This is the lower half of a shell that hides a pneumatic gripper on a bartending robot; it carries only itself, meets spilled drinks, and is fitted from below with adapter, gripper and fingers already in place. With x forward from the robot's tool face and z up from the tool axis, the upper half meets it at z = 9 mm on an outline 66 mm wide at x = 0.5, 114 mm wide from x = 21 to 64; the gripper body reaches down to z = -20, and its end caps, at y = ±52.5, have M2.5 side threads at x = 38, z = -11. A 43 mm round adapter enters at the rear and widens inside, from x = 8 to 18, to 66 mm with flats at z = ±22; fingers at x = 49 and beyond sweep 46 mm to each side, down to z = -9. Volume is 5,000 a year.

White ABS, injection moulded, pays for its tool at 5,000 a year and needs no paint. The wall is 2.5 mm with 1° of draft, and the floor lies at z = -25, so 2.5 mm stays free under the gripper and 0.5 mm under the adapter's lower flat.

Everything that passes through the shell must leave a way for fitting from below. The rear hole, 45 mm for the 43 mm adapter, is therefore a slot open to the seam. The finger window is also open at the top, 98 mm wide at the seam and down to z = -12. Its sides draw in by 3° for the mould, so it clears the fingers by 3 mm below and by at least 2 mm at each side.

Two pads inside the side walls reach to the end caps. An M2.5 screw goes through each from the side, its head sunk in a 5 mm hole.

The lower flanks slope inwards from z = -16. Two 3.4 mm holes in the floor let spilled drink out.

The part in CadQuery (millimetres):

```python
"""Gripper housing."""

import math
import cadquery as cq

CLEAR = {2.5: 2.9, 3: 3.4, 4: 4.5, 5: 5.5, 6: 6.6, 8: 9, 10: 11}

MOULD_DRAFT = 0.6
END_CAPS = (26, 52.5, -15)  # of the actuator: their rear, reach to each side and low edge
SHELL_PLAN = ((0.5, 33), (21, 57), (64, 57))
SHELL_LOW = -25
SHELL_SEAM = 9
SHELL_WALL = 2.5
SHELL_DRAFT = 1
SHELL_FACET = (-16, 6)  # where it begins, and how far it draws in
JAW_WINDOW, SHELL_NECK, SHELL_DRAINS = (98, -12), 45, [(56, -44), (56, 44)]  # width, low edge; the hole round the adapter
SHELL_MOUNT = (38, -11)
MOUNT_SEAT = END_CAPS[1] + 1.6
MOUNT_HOLE = 5


def slab(spot, size, start, end, taper):
    """A rounded rectangle (length, width, corner) drawn along Z; it narrows from start to end."""
    def outline(less):
        sketch = cq.Sketch().rect(size[0] - 2 * less, size[1] - 2 * less)
        corner = size[2] - less
        return sketch.vertices().fillet(corner).reset() if size[2] > 0 else sketch

    narrowing = abs(end - start) * math.tan(math.radians(taper))
    return (
        cq.Workplane("XY", origin=(*spot, start))
        .placeSketch(outline(0), outline(narrowing).moved(cq.Location((0, 0, end - start))))
        .loft(ruled=True)
    )


def both_sides(half):
    return [*((u, -v) for u, v in half), *half[::-1]]


def shell_half(wall=0):
    """The faceted shell from the seam to its low end; with wall, the room in it."""
    side = SHELL_PLAN[-1][1]
    start, by = SHELL_FACET
    outline = cq.Workplane("XY", origin=(0, 0, SHELL_SEAM)).polyline(both_sides(SHELL_PLAN)).close()
    if wall:
        outline = outline.offset2D(-wall, "intersection")
    half = outline.extrude(-(SHELL_SEAM - SHELL_LOW - wall), taper=SHELL_DRAFT)
    for s in (1, -1):
        facet = cq.Plane(origin=(0, s * side, start), xDir=(1, 0, 0), normal=(0, s * (start - SHELL_LOW), -by))
        half = half.cut(cq.Workplane(facet).workplane(offset=-wall).rect(200, 200).extrude(50))
    if wall:
        return half.edges("not >Z").fillet(wall / 2)
    return half.faces("<Z").edges("|Y").chamfer(1.5)


def mount_hole(s):
    seat, hole = (
        cq.Workplane("XZ", origin=(SHELL_MOUNT[0], s * y, SHELL_MOUNT[1])).circle(d / 2).extrude(-s * (62 - y))
        for d, y in ((MOUNT_HOLE, MOUNT_SEAT), (CLEAR[2.5], END_CAPS[1] - 0.1))
    )
    return seat.union(hole)


# the room, less the two screw pads
room = shell_half(SHELL_WALL)
for s in (1, -1):
    room = room.cut(
        slab(
            (SHELL_MOUNT[0], s * (END_CAPS[1] + 5.1)),
            (10, 10, 1),
            SHELL_MOUNT[1] + 5,
            SHELL_LOW + SHELL_WALL / 2,
            -MOULD_DRAFT,
        )
    )

neck = cq.Workplane("YZ", origin=(-1, 0, 0)).circle(SHELL_NECK / 2).extrude(9)
neck_slot = slab((3, 0), (10, SHELL_NECK + 0.4, 0), SHELL_SEAM, -1, 1.3)
window = slab((SHELL_PLAN[-1][0], 0), (10, JAW_WINDOW[0], 0), SHELL_SEAM, JAW_WINDOW[1], 3)
drains = (
    cq.Workplane("XY", origin=(0, 0, SHELL_LOW))
    .pushPoints(SHELL_DRAINS)
    .circle(3.4 / 2)
    .extrude(2 * SHELL_WALL)
)

result = (
    shell_half()
    .cut(room)
    .cut(neck)
    .cut(window)
    .cut(mount_hole(1))
    .cut(mount_hole(-1))
    .cut(neck_slot)
    .cut(drains)
)
```
